This rod connects the piston of a knee damper to the eye that the knee pushes on. It slides 45 mm through a gland with a PTFE-lined bush, a slipper seal and a wiper, all for 10 mm. Taking the piston's top face as datum, the eye's 10 mm shoulder must come to rest 67.8 mm above it. The aluminium piston has an M6 × 1 thread right through, 13.5 mm long. The eye has an M6 × 1 stud, 11 mm long. When the knee brakes, the rod is pushed with up to 9.8 kN; in straightening it is pulled with about 1.5 kN. Its upper part is exposed to sweat and grit, and the gland has to pass over the eye's end in assembly. The yearly number is 2,000.

Seals and bush fix the diameter, and ground, hardened 10 mm shafting already has the surface that they need. It is turned at the ends only, and is bought with hard chrome on it against sweat and grit.

The big load is a push, so it goes through flat shoulders and not through threads. At the piston an M6 stud, 11 mm long, leaves a ring of 50 mm², which presses on the aluminium with 195 MPa. The pull goes through the stud: its relief of 4.7 mm, which lets the shoulder seat fully, sees 1,500/17.35 = 86 MPa.

The other end is tapped for the eye's stud, so no outside thread can scratch the seals when the gland passes over it, and a 0.5 mm chamfer leads it through them. The thread is 13 mm deep, so the eye's 11 mm stud never reaches the bottom before its shoulder seats. Inside that chamfer the end face keeps 35 mm² round the hole, which see 9,800/35.3 = 278 MPa, steel on steel. From shoulder to end the rod measures 67.8 mm.

The part in FreeCAD (millimetres):

```python
"""Piston rod."""

import math

import FreeCAD as App
import Part
from FreeCAD import Vector

EDGE = 0.5  # lead-in chamfers
UPPER_PIVOT, LOWER_PIVOT = (21, 17), (-2, -190)  # y, z
ROD_D = 10
BARREL_TOP = 143.5
GLAND_L = 15
PISTON_CLEAR = 2
STUD_D, STUD_L, STUD_RELIEF = 6, 11, (4.7, 2)
EYE_NECK = 14


def sin(degrees):
    return math.sin(math.radians(degrees))


def cos(degrees):
    return math.cos(math.radians(degrees))


def tan(degrees):
    return math.tan(math.radians(degrees))


def upper_pivot(bend):
    """The rod's eye in the shin, y and z, at a bend of the knee."""
    y, z = UPPER_PIVOT
    return y * cos(bend) + z * sin(bend), z * cos(bend) - y * sin(bend)


def damper_length(bend):
    return math.dist(upper_pivot(bend), LOWER_PIVOT)


PISTON_TOP = BARREL_TOP - GLAND_L - PISTON_CLEAR
ROD_L = round(damper_length(0) - EYE_NECK - PISTON_TOP, 1)


def half_section(points):
    """The outline (radius, z) of a turned piece."""
    corners = [Vector(r, 0, z) for r, z in points]
    return Part.Face(Part.makePolygon([*corners, corners[0]]))


def drilled(d, depth):
    """A blind hole with the drill's point, from z = 0 downward."""
    profile = half_section([(0, 0), (0, -depth - d / 2 / tan(59)), (d / 2, -depth), (d / 2, 0)])
    return profile.revolve(Vector(0, 0, 0), Vector(0, 0, 1), 360)


def stud(shoulder):
    """An M6 stud with its relief, under a shoulder."""
    r, (neck, width) = STUD_D / 2, STUD_RELIEF
    return [(0, shoulder - STUD_L), (r - 0.7, shoulder - STUD_L), (r, shoulder - STUD_L + 0.7), (r, shoulder - width), (neck / 2, shoulder - width), (neck / 2, shoulder)]


ROD_TAPPED, ROD_DRILLED = STUD_L + 2, STUD_L + 5

profile = half_section([*stud(0), (ROD_D / 2, 0), (ROD_D / 2, ROD_L - EDGE), (ROD_D / 2 - EDGE, ROD_L), (0, ROD_L)])
rod = profile.revolve(Vector(0, 0, 0), Vector(0, 0, 1), 360)
rod = rod.cut(drilled(STUD_D - 1, ROD_DRILLED).translated(Vector(0, 0, ROD_L)))
rod = rod.cut(Part.makeCylinder(STUD_D / 2, ROD_TAPPED, Vector(0, 0, ROD_L - ROD_TAPPED)))

result = rod
Part.show(result)
```
